- Centre of the electromagnet in a knee damper. It leads 0.56 mWb from one steel side plate to the other.
- Datum: the damper's middle. The plates' inner faces lie 13.65 mm either side of it.
- Each plate is 6.3 mm thick at its centre and has a 12 mm bore, which the core must centre.
- A coil is fitted round the core, 26 mm long. It needs a winding section of 50 mm², all inside a sleeve of 24.8 mm bore.
- The space is dry; the damper's fluid is sealed off outside the sleeve.
- The current changes within each step, and the field must fall when it stops.
- Four a year.

Iron and copper compete for the 24.8 mm bore. The winding needs 50 / 26 = 1.9 mm all round, which leaves about 20.5 mm for the core once there is clearance. That is 330 mm² of iron, and 0.56 mWb through it makes 1.7 T. Mild steel still carries this, though near its limit, and it loses most of its field when the current stops. S235 turns easily and is enough for four pieces a year.

The thick part is 27.3 mm long, so its shoulders touch both plates without an air gap. Spigots of 11.96 mm reach 6.3 mm into the bores, through the full thickness, and centre the plates. Flux leaves through the shoulder, about 200 mm² inside its chamfer, and through the spigot, 112 mm². Together that is nearly the core's own section, so the joint is hardly a bottleneck.

Both ends are alike. Each is turned in the collet, with small chamfers to lead it into coil and plate.

The model, in FreeCAD:

```python
"""Core."""

import FreeCAD as App
import Part
from FreeCAD import Vector

BLADES, BLADE_GAP, BLADE_T = 77, 0.02, 0.3
SPLINE_SPIGOT = (33.5, 1.3)
STACK_Y = (BLADES * BLADE_T + (BLADES + 3) * BLADE_GAP) / 2
SPLINE_Y = STACK_Y + SPLINE_SPIGOT[1]
POLE_T = 6.1
POLE_HUB = (22, 1.5)
CORE_D = 20.5
CORE_SPIGOT = 12


def chamfered_cylinder(radius, half_length, size):
    """A cylinder along Z, centred on the origin, with both rims chamfered."""
    cylinder = Part.makeCylinder(radius, 2 * half_length, Vector(0, 0, -half_length))
    rims = [e for e in cylinder.Edges if isinstance(e.Curve, Part.Circle)]
    return cylinder.makeChamfer(size, rims)


end = STACK_Y + POLE_T + POLE_HUB[1]
body = chamfered_cylinder(CORE_D / 2, SPLINE_Y, 0.3)
spigots = chamfered_cylinder(CORE_SPIGOT / 2 - 0.02, end, 0.5)
core = body.fuse(spigots).removeSplitter()

result = core
Part.show(result)
```
